A loose bundle of hoses and fibre runs alongside the robot's forearm and slides through a plastic ring. Design the arm that holds this ring out to the side.

Datum: the forearm's centre line, with x measured out towards the bundle. The forearm has a milled pad on top, 30 mm wide, with M5 threads at x 30 and 55. The ring's flat top lies level with that pad and has M5 threads at x 135 and 157; the ring hangs below, with its centre at x 146, 41 mm down. Screws go in from above.

Allow for 100 N at the ring in any direction, when the bundle snags or is jerked. Welding spatter falls on it. The annual quantity is 300.

Pad and ring top lie in one plane, so a straight flat bar does the job, with no bend. I laser-cut it from S235 and paint it black; steel shrugs off spatter.

The ring's centre lies 91 mm beyond the outer forearm screw and 41 mm lower, so about 100 mm away. The worst load is 100 N square to that line, which gives 10 N m at that hole. The strap is 28 mm wide and 4 mm thick, and the 5.5 mm hole leaves a section modulus of 22.5 x 4² / 6 = 60 mm³. The stress is 167 MPa, below the 235 MPa yield. At 3 mm it would be 296 MPa and the strap would stay bent.

It is 146 mm long, with 4 mm corner radii so that hoses do not catch, and four 5.5 mm holes in line.

CAD program (CadQuery, mm):

```python
"""Bundle strap. x = 0 is the forearm's centre line, but the bundle lies toward -x here: the brief's x 30 is -30. z = 0 is the underside, which lies on the pad."""

import cadquery as cq

CLEAR = {3: 3.4, 4: 4.5, 5: 5.5, 6: 6.6, 8: 9, 10: 11, 12: 13.5, 16: 17.5}

STRAP_W, STRAP_T, GUIDE_AT = 28, 4, -146  # the strap on top carries the ring that the bundle slides in
STRAP_TAPS = [(-30, 0), (-55, 0)]
BUNDLE_RING_TAPS = [(-11, 0), (11, 0)]
STRAP_HOLES, STRAP_RING_HOLES = STRAP_TAPS, [(GUIDE_AT + x, y) for x, y in BUNDLE_RING_TAPS]

result = (
    cq.Workplane("XY")
    .center(GUIDE_AT / 2 - 20, 0)
    .rect(-GUIDE_AT, STRAP_W)
    .extrude(STRAP_T)
    .edges("|Z")
    .fillet(4)
    .faces(">Z")
    .workplane(origin=(0, 0, STRAP_T))
    .pushPoints(STRAP_HOLES + STRAP_RING_HOLES)
    .hole(CLEAR[5])
)
```
